Two plastic finger grips hold a spinning toy between them, and this part is all that joins them. Yearly need: 300,000.

Heights run from its lower end. The lower grip surrounds it from 0 to 6.6 mm and stops its end on a 45 degree cone. The upper grip surrounds it from 35.9 mm up to its other end, at 40.5 mm. Neither may pull off. Between them, a nylon sleeve with a 1.6 mm bore runs on it from 6.6 to 15.2 mm, at about 10,000 rpm, and a ball bearing with a 1.5 mm bore must slide over it to sit at 15.4 to 17.4 mm.

A pinch of 10 N can act 14 mm off the axis. The worst case is a 1.5 m fall of the 20 g toy onto a grip's rim, 14.5 mm off the axis. Hands are damp, and nobody will oil it.

The bearing's bore settles the thickness: 1.49 mm, ground, slides through 1.5 mm without rattling. Strength must then come from the steel. The pinch gives 10 N x 14 mm = 140 N mm, or 430 MPa in the plain shank, and 650 MPa if all of it reached a groove. Stainless 420 hardens well beyond 1,000 MPa and stands damp hands.

Blanks are sheared from wire and pointed in one blow, which makes the 0.2 mm chamfers. One of them seats on the lower grip's cone. Two grooves are rolled into each end, 0.6 mm wide and down to 1.3 mm, so that plastic pressed or moulded on has something to key into. They lie within 2.3 mm of the end, inside the grips and away from the running faces. Both ends are alike, so it can be fed either way round. Hardening and centreless grinding follow.

It fails the hard fall on a grip's rim: at 1,300 MPa, 29 N there bends it. The toy brings 0.02 kg x 9.81 m/s² x 1.5 m = 0.29 J, and even a steady 29 N needs 10 mm to stop that, where the spindle springs only about 2 mm. Harder steel doesn't save it: at 2,000 MPa it would bear 45 N, which still needs 6.5 mm, and it would spring about 3 mm.

So no spindle that passes a 1.5 mm bearing meets this need. It takes one of 3 mm, which fits none of the parts round it. The lead engineer is asked to decide, before any of them is made, that they all grow together:
- Lower bearing: 3 mm bore and 6 mm outside, in a seat to suit. It keeps a flange, which takes the propeller's lift and the landing. The toy's battery stands 0.8 mm higher to clear that seat, under a pad 1.1 mm thinner. The seat also cuts 0.8 mm up into the feet of the motor's socket and the floor beam beside it.
- Sleeve: a 3.1 mm bore and 5.2 mm outside, with the shoulder that the propeller seats on grown from 4.6 to 6.1 mm, and the ring on its top widened to bear on the new flange.
- Propeller, which sits on the sleeve: its bore, its hub and the groove in that hub all 1.5 mm wider, so that the wall between bore and groove stays as thick as it is.
- Lower grip: its hole and the boss round it 1.5 mm wider. Its cone ends flat 0.3 mm below the spindle's end, since a full cone of this width would break through the grip's floor.
- Upper grip: its neck round the spindle is itself only 3 mm thick and sits in a second bearing. The neck grows to 5 mm, and that bearing to 5 x 8 x 2 mm, in an 8 mm seat, with the wall round it grown from 8 to 10 mm outside. The grip's boss above the neck grows from 4.6 to 6.6 mm, to keep a shoulder for that bearing.

The price is 1.7 g for the spindle and a little for the rest. The toy flies, and at about 22 g its full thrust falls from 1.2 to 1.1 times its weight. The spindle would then bear 240 N on the grip's rim. The toy would bring 0.32 J, and a force that rises to 240 N stops it in 2.7 mm, of which the spindle springs 1 mm. The plastic grip must give the other 1.7 mm, and it may crack, or the bearing dent, before it does: drop samples with the new parts from 1.5 m onto that rim before series production. Until that decision the spindle stays at 1.49 mm, to fit its neighbours, and a hard fall bends it.

The part in FreeCAD (millimetres):

```python
"""Spindle."""

import FreeCAD as App
import Part
from FreeCAD import Vector

SEAM = 15  # height of the seam round the toy's middle when it stands on a table; UPPER_CAP_H counts from this seam
SPINDLE_D = 1.49  # slides through a 1.5 mm bearing; a hard fall onto a grip's rim bends it
SPINDLE_CHAMFER = 0.2
GROOVES, GROOVE_D, GROOVE_W, GROOVE_PITCH, GROOVE_START = 2, 1.3, 0.6, 1.1, 0.6  # rolled into each end, where they key the grips, here called caps
UPPER_CAP_H = 28
CAP_DISH = 0.5
CAP_FLOOR = 1
SPINDLE_L = SEAM + UPPER_CAP_H - CAP_DISH - 2 * CAP_FLOOR
GROOVE_STARTS = [GROOVE_START + k * GROOVE_PITCH for k in range(GROOVES)]
GROOVE_STARTS += [SPINDLE_L - start - GROOVE_W for start in GROOVE_STARTS]

spindle = Part.makeCylinder(SPINDLE_D / 2, SPINDLE_L)
spindle = spindle.makeChamfer(SPINDLE_CHAMFER, [e for e in spindle.Edges if isinstance(e.Curve, Part.Circle)])
for start in GROOVE_STARTS:
    base = Vector(0, 0, start)
    ring = Part.makeCylinder(SPINDLE_D, GROOVE_W, base).cut(Part.makeCylinder(GROOVE_D / 2, GROOVE_W, base))
    spindle = spindle.cut(ring)

result = spindle
Part.show(result)
```
